This part closes the motor end of a belt axis and carries its upright shaft, 31 mm from the joint face. Heights are from the frame's underside. Four M3 screws at ±18, heights 11.6 and 39.6, hold it to the frame, which is 37.8 wide inside above a ledge at 18.4. Bearings: 10 × 19 × 5 from 19.2, 10 × 22 × 6 from 42.5. The belt, centred at 32, pulls 221 N round a 19.85 mm circle; new belts are pushed round from the frame. The motor kit needs a 32 mm collar from 49 to 55, V groove at 52.4, 22 mm bore, an 8 mm key slot at 210° (0° is straight across) and a 4 mm pin hole at −9.5, 12 mm from the joint. A 26 mm strip ends inside at 44.6, clamped from above. A 6 mm buffer with a 2.9 mm stem sits 5 mm inside the frame at 20.2 and takes 75 N. 4000 a year, 50 mm wide at most.

Two rooms, a shelf between them, a belt guide and screw bosses would be slow to mill 4000 times a year, so the housing is die-cast in A380 and machined only where it must fit.

The shelf carries the lower bearing and runs on 5 mm into the frame, where it lines the housing up to within 0.3 mm a side and, with a rib below, backs the whole buffer. At belt height a web, which its draft makes about 3 mm thick at the bend, forms a U of 11.2 mm radius. It leaves about 1.3 mm behind the belt, close enough to turn a new belt's end round the pulley.

Collar, V groove, both bearing seats and the retaining ring's groove are turned in one setting, so the motor is true to the shaft. The upper seat has a shoulder and a ring and locates the shaft. The lower leaves 0.2 mm under its bearing, so the two cannot fight.

The end wall is 3 mm, thickened to 7 at the screws. The strip's slot is milled, with two M2.5 set screws above it.

CAD program (build123d, mm):

```python
"""Drive housing."""

import math
from build123d import *

STROKE = 1000
LENGTH = STROKE + 165
HOUSING_L = 52
HOUSING_Y = LENGTH - HOUSING_L
END_W, END_Z0, END_Z1 = 44, 0.5, 49
END_SCREW_X, END_SCREW_ZS = 18, (11.6, 39.6)
END_SCREWS = [(s * END_SCREW_X, z) for z in END_SCREW_ZS for s in (-1, 1)]
SLIDE_FIRST = 75  # middle of the slide at the idler end of the stroke
SHAFT_AT = 31  # from the housing's joint face
CLEAR = {2: 2.2, 3: 3.4, 5: 5.5}
LEAD_IN = 0.3
SET_SCREW = (2.5, 3)
BELT_Z = 32
PULLEY_W = 11
PULLEY_Z0, PULLEY_Z1 = BELT_Z - PULLEY_W / 2, BELT_Z + PULLEY_W / 2
FLANGE_T = 0.8
SPIGOT_L = 1.5
FLANGE_H = FLANGE_T + SPIGOT_L
STRIP_Z = 44.6
WALL_X = 18.9
LEDGE_Z = 18.4
PILOT_PLAY = 0.3  # a side, between the frame and the shelf that runs on into it
CORE_DRAFT = 4
POCKET_DEPTH = 2.8
HOUSING_BREAK = 0.5
HOUSING_BORE_D, HOUSING_MOUTH_D = 6, 6.6
COLLAR_D, COLLAR_H, COLLAR_BORE = 32, 6, 22  # motor interface V32
VEE_Z, VEE_W, VEE_R = 52.4, 2.8, 0.8
KEY_SLOT_W, KEY_SLOT_Z, KEY_SLOT_ANGLE = 8, 50.8, 210
KIT_PIN_AT, KIT_PIN_D, KIT_PIN_DEPTH = (-9.5, 12), 4, 4
HOUSING_SET_X, HOUSING_SET_Y = 6, 3.3
HOUSING_DRAFT, END_WALL, SCREW_PAD = 1.45, 3, 7
ROOM_W, ROOM_Z0, ROOM_Z1, RELIEF_R = 39, 3, 42, 2.75  # at the joint face
SHELF_Z0, SHELF_Z1 = LEDGE_Z + PILOT_PLAY, 23.7
KEEL_W, KEEL_Z = 8, 16.7  # the rib under the shelf that backs the buffer
BORE_END = KEEL_Z - 2
GUIDE_R, GUIDE_T, GUIDE_FLARE = 11.2, 1, 20  # the web that leads the belt's end round the pulley; GUIDE_T is taken at the joint face, and draft thickens it inward
STRIP_SLOT_H, STRIP_SLOT_DEPTH = 1.5, 6.5
UPPER_SHOULDER_D, LOWER_SHOULDER_D, LOWER_FLOAT = 20.7, 16.5, 0.2
UPPER_SEAT_D, LOWER_SEAT_D = 22.01, 19.01  # both H7: the upper bearing locates between shoulder and ring, the lower floats
RING_GROOVE_D = 23
RING_GROOVE_W = 1.1
STOCK = 0.4  # on the faces of castings that are machined
UPPER_BEARING = (10, 22, 6, 13.8)
LOWER_BEARING = (10, 19, 5, 12.9)
SPACER_L = 2.7
LOWER_Z = PULLEY_Z0 - FLANGE_H - LOWER_BEARING[2]
LOWER_FLOOR = LOWER_Z - LOWER_FLOAT
UPPER_Z = PULLEY_Z1 + FLANGE_H + SPACER_L
RING_Z = UPPER_Z + UPPER_BEARING[2]
BODY_L = 60
STRIP_W = 26
BUFFER_Z = 20.2
BUFFER_H = 3
BUFFER_HOLE = 2.5
BUFFER_HOLE_DEPTH = 6  # the housing's blind hole has room for the stem, which grows longer as it is squeezed
DRIVE_BUFFER_Y = SLIDE_FIRST + STROKE + BODY_L / 2 + BUFFER_H
POST_L = HOUSING_Y - DRIVE_BUFFER_Y
UP = (Align.CENTER, Align.CENTER, Align.MIN)


def tan(degrees):
    return math.tan(math.radians(degrees))


def section(y, way):
    """The plane across the axis at y, facing +y or -y, with z upward."""
    return Plane(origin=(0, y, 0), x_dir=(-way, 0, 0), z_dir=(0, way, 0))


def level(z, way=1):
    """The level plane at z, facing up or down."""
    return Plane(origin=(0, 0, z), x_dir=(1, 0, 0), z_dir=(0, 0, way))


def drilled(d, depth, thread=0, thread_depth=0):
    """A drilled hole with its point, from z = 0 downward, and the thread tapped into it."""
    mouth = [(thread / 2, 0), (thread / 2, -thread_depth), (d / 2, -thread_depth)] if thread else [(d / 2, 0)]
    with BuildPart(mode=Mode.PRIVATE) as hole:
        with BuildSketch(Plane.XZ):
            Polygon((0, 0), *mouth, (d / 2, -depth), (0, -depth - d / 2 / tan(70)), align=None)
        revolve(axis=Axis.Z)
    return hole.part


def countersunk(d, depth):
    """A plain hole or thread with its lead-in, from z = 0 downward."""
    return turned([(0, 0.5), (d / 2 + LEAD_IN + 0.5, 0.5), (d / 2, -LEAD_IN), (d / 2, -depth), (0, -depth)])


def turned(points):
    """A body of revolution about z, from its outline of (radius, z)."""
    with BuildPart(mode=Mode.PRIVATE) as body:
        with BuildSketch(Plane.XZ):
            Polygon(*points, align=None)
        revolve(axis=Axis.Z)
    return body.part


def housing_core():
    """The steel that forms both bearing bores."""
    top = END_Z1 + COLLAR_H + 1
    steps = ((COLLAR_BORE, top, UPPER_Z + STOCK), (UPPER_SHOULDER_D, UPPER_Z + STOCK, ROOM_Z1 - 2),
             (LOWER_BEARING[1], SHELF_Z1 + 2, LOWER_FLOOR + STOCK), (LOWER_SHOULDER_D, LOWER_FLOOR + STOCK, BORE_END))
    outline = [point for d, z1, z0 in steps for point in ((d / 2 - 0.3, z1), (d / 2 - 0.3 - (z1 - z0) * tan(2.5), z0))]
    return turned([(0, top), *outline, (0, BORE_END)])


def housing_casting():
    """The drive housing as cast, joint face at y = 0: slides form its four long faces, a core its two rooms."""
    bore_core = housing_core()
    screw_hole = turned([(0, 0), (HOUSING_MOUTH_D / 2, 0), (HOUSING_BORE_D / 2 + 0.05, -0.25), (HOUSING_BORE_D / 2 - 0.1, -POCKET_DEPTH),
                         (CLEAR[3] / 2 + 0.3, -POCKET_DEPTH), (CLEAR[3] / 2, -SCREW_PAD - 0.5), (0, -SCREW_PAD - 0.5)])
    # A web at the belt's height is cut away to a flared U, which turns the belt's end round the pulley when it is threaded
    with BuildPart(mode=Mode.PRIVATE) as belt_way:
        with BuildSketch(section(0, 1)):
            with Locations((0, (SHELF_Z1 + ROOM_Z1) / 2)):
                RectangleRounded(ROOM_W, ROOM_Z1 - SHELF_Z1, 3)
        extrude(amount=HOUSING_L - END_WALL, taper=HOUSING_DRAFT)
        with BuildSketch() as funnel:
            apex = SHAFT_AT + GUIDE_R / math.sin(math.radians(GUIDE_FLARE))
            Polygon((0, apex), (-apex * tan(GUIDE_FLARE), 0), (apex * tan(GUIDE_FLARE), 0), align=None)
            fillet(funnel.vertices().sort_by(Axis.Y)[-1], GUIDE_R)
        extrude(amount=ROOM_Z1, mode=Mode.INTERSECT)
    with BuildPart() as housing:
        with Locations((0, HOUSING_L / 2, END_Z0)):
            Box(END_W, HOUSING_L, END_Z1 + STOCK - END_Z0, align=UP)
        chamfer([e for e in housing.edges() if e.center().Z < END_Z1 and e.center().Y > 0], HOUSING_BREAK)
        with BuildSketch(level(END_Z1 + STOCK)):
            with Locations((0, SHAFT_AT)):
                Circle(COLLAR_D / 2 + STOCK + 0.2)
        extrude(amount=COLLAR_H - STOCK, taper=2.5)
        fillet(housing.edges().filter_by(GeomType.CIRCLE).sort_by(Axis.Z)[0], 0.6)
        # Belt room above and empty room below the shelf of the lower bearing
        with BuildSketch(section(0, 1)):
            for z0, z1 in ((ROOM_Z0, SHELF_Z0), (SHELF_Z1, BELT_Z - GUIDE_T / 2), (BELT_Z + GUIDE_T / 2, ROOM_Z1)):
                with Locations((0, (z0 + z1) / 2)):
                    RectangleRounded(ROOM_W, z1 - z0, 3)
        extrude(amount=HOUSING_L - END_WALL, taper=HOUSING_DRAFT, mode=Mode.SUBTRACT)
        fillet(housing.edges().filter_by_position(Axis.Y, HOUSING_L - END_WALL - 0.01, HOUSING_L - END_WALL + 0.01), 1)
        add(belt_way.part, mode=Mode.SUBTRACT)
        with BuildSketch(section(0, 1)):
            with Locations((0, KEEL_Z + 1.5)):
                RectangleRounded(KEEL_W, 3, 1)
        extrude(amount=HOUSING_L - END_WALL + 1, taper=-HOUSING_DRAFT)
        with BuildSketch(section(0, 1)):
            with Locations(*END_SCREWS):
                Circle(RELIEF_R)
        extrude(amount=HOUSING_L - SCREW_PAD, taper=HOUSING_DRAFT, mode=Mode.SUBTRACT)
        with BuildSketch(section(HOUSING_L - END_WALL + 1, -1)):
            with Locations(*[(x - math.copysign(0.5, x), z) for x, z in END_SCREWS]):
                Circle(4.2)
        extrude(amount=SCREW_PAD - END_WALL + 1, taper=CORE_DRAFT)
        # Shelf and keel run on as the pilot in the profile, and back the whole of the buffer
        for wide, z0, z1 in ((2 * (WALL_X - PILOT_PLAY), SHELF_Z0, SHELF_Z1), (KEEL_W, KEEL_Z, BUFFER_Z + 1)):
            with BuildSketch(section(0, -1)):
                with Locations((0, (z0 + z1) / 2)):
                    RectangleRounded(wide, z1 - z0, 1)
            extrude(amount=POST_L, taper=2.5)
        chamfer(housing.edges().group_by(Axis.Y)[0], LEAD_IN)
        with Locations((0, SHAFT_AT, 0)):
            add(bore_core, mode=Mode.SUBTRACT)
        with Locations(section(HOUSING_L, 1)):
            with Locations(*END_SCREWS):
                add(screw_hole, mode=Mode.SUBTRACT)
    return housing.part


casting = housing_casting()
top, rim, bore, seat = END_Z1 + COLLAR_H, COLLAR_D / 2, UPPER_SEAT_D / 2, LOWER_SEAT_D / 2
set_hole = countersunk(SET_SCREW[0], END_Z1 - STRIP_Z - STRIP_SLOT_H / 2)
pin_hole, buffer_hole = drilled(KIT_PIN_D, KIT_PIN_DEPTH), drilled(BUFFER_HOLE, BUFFER_HOLE_DEPTH)
with BuildPart() as housing:
    add(casting)
    # Turned in one setting: top face, collar with its V groove, both bearing seats and the ring's groove
    with BuildSketch(Plane.XZ.offset(-SHAFT_AT)) as cut:
        Polygon((0, BORE_END), (LOWER_SHOULDER_D / 2, BORE_END), (LOWER_SHOULDER_D / 2, LOWER_FLOOR), (seat, LOWER_FLOOR),
                (seat, SHELF_Z1 + 0.2), (UPPER_SHOULDER_D / 2, SHELF_Z1 + 0.2 + UPPER_SHOULDER_D / 2 - seat),
                (UPPER_SHOULDER_D / 2, UPPER_Z), (bore, UPPER_Z), (bore, RING_Z), (RING_GROOVE_D / 2, RING_Z),
                (RING_GROOVE_D / 2, RING_Z + RING_GROOVE_W), (bore, RING_Z + RING_GROOVE_W), (bore, top - 0.4), (bore + 0.9, top + 0.5),
                (rim - 0.8, top + 0.5), (rim, top - 0.3), (rim, VEE_Z + VEE_W / 2), (rim - VEE_W / 2, VEE_Z), (rim, VEE_Z - VEE_W / 2),
                (rim, END_Z1), (HOUSING_L, END_Z1), (HOUSING_L, top + 1), (0, top + 1), align=None)
        fillet([v for v in cut.vertices() if math.isclose(v.Y, VEE_Z)], VEE_R)
    revolve(axis=Axis((0, SHAFT_AT, 0), (0, 0, 1)), mode=Mode.SUBTRACT)
    # Slot for the key of the hub's clamp screw
    with Locations(Location((0, SHAFT_AT, KEY_SLOT_Z), (0, 0, KEY_SLOT_ANGLE))):
        Box(COLLAR_D, KEY_SLOT_W, COLLAR_H, align=(Align.MIN, Align.CENTER, Align.MIN), mode=Mode.SUBTRACT)
    with Locations((*KIT_PIN_AT, END_Z1)):
        add(pin_hole, mode=Mode.SUBTRACT)
    # Slot and set screws for the end of the cover strip
    with BuildSketch(section(0, 1)):
        with Locations((0, STRIP_Z + STRIP_SLOT_H / 2)):
            SlotCenterToCenter(STRIP_W + 0.2, STRIP_SLOT_H)
    extrude(amount=STRIP_SLOT_DEPTH, mode=Mode.SUBTRACT)
    with Locations(*[(s * HOUSING_SET_X, HOUSING_SET_Y, END_Z1) for s in (-1, 1)]):
        add(set_hole, mode=Mode.SUBTRACT)
    with Locations(section(-POST_L, -1)):
        with Locations((0, BUFFER_Z)):
            add(buffer_hole, mode=Mode.SUBTRACT)

result = housing.part
```
